An operator puts down a robot's hand-held pendant, 300 by 200 mm and 1.1 kg, on top of an electrical cabinet. The cabinet's closed steel top is 600 mm wide, 430 deep and 980 above the floor; the resting surface should be between 1,000 and 1,100 high and should not overhang the cabinet. It stands indoors beside a welding cabin. Twenty are needed a year.

A raised surface that is light and stiff can be a shallow sheet tray turned upside down. I laser cut it from 2 mm DC01 and bend down four flanges, which need no tools beyond a press brake.

The outline is 600 by 430 mm, flush with the cabinet. The flanges are 60 mm high, so the pendant lies 1,040 mm above the floor, and they stiffen all four edges of the flat top. With 1.1 kg on it, 2 mm of steel is plenty.

The bends have an inner radius of 2 mm, and each flange ends 4 mm short of the corner. That leaves a gap of 2.8 mm between neighbouring flanges, so they do not collide in the brake. The open corners need no sealing, because the cabinet has its own closed top underneath. The tray is welded on and painted dark, the rest of the cabinet white.

CAD program (CadQuery, mm):

```python
"""Cabinet hood. Upside down."""

import cadquery as cq


def tray(width, depth, height, t):
    """A sheet with four flanges bent up from z = 0; each flange ends short of the corners by the bends' outer radius, 2 t."""
    body = cq.Workplane("XY")
    for across, along, plane in ((width, depth, "XZ"), (depth, width, "YZ")):
        x = across / 2
        # bends have an inner radius of t
        folded = (
            cq.Workplane(plane)
            .moveTo(-x, height)
            .lineTo(-x, 2 * t)
            .tangentArcPoint((-x + 2 * t, 0), relative=False)
            .lineTo(x - 2 * t, 0)
            .tangentArcPoint((x, 2 * t), relative=False)
            .lineTo(x, height)
            .lineTo(x - t, height)
            .lineTo(x - t, 2 * t)
            .tangentArcPoint((x - 2 * t, t), relative=False)
            .lineTo(-x + 2 * t, t)
            .tangentArcPoint((-x + t, 2 * t), relative=False)
            .lineTo(-x + t, height)
            .close()
            .extrude(along / 2 - 2 * t, both=True)
        )
        body = body.union(folded)
    return body


SKIN_T = 2
CABINET = (600, 430, 750)
CABINET_HOOD_H = 60

result = tray(CABINET[0], CABINET[1], CABINET_HOOD_H, SKIN_T)
```
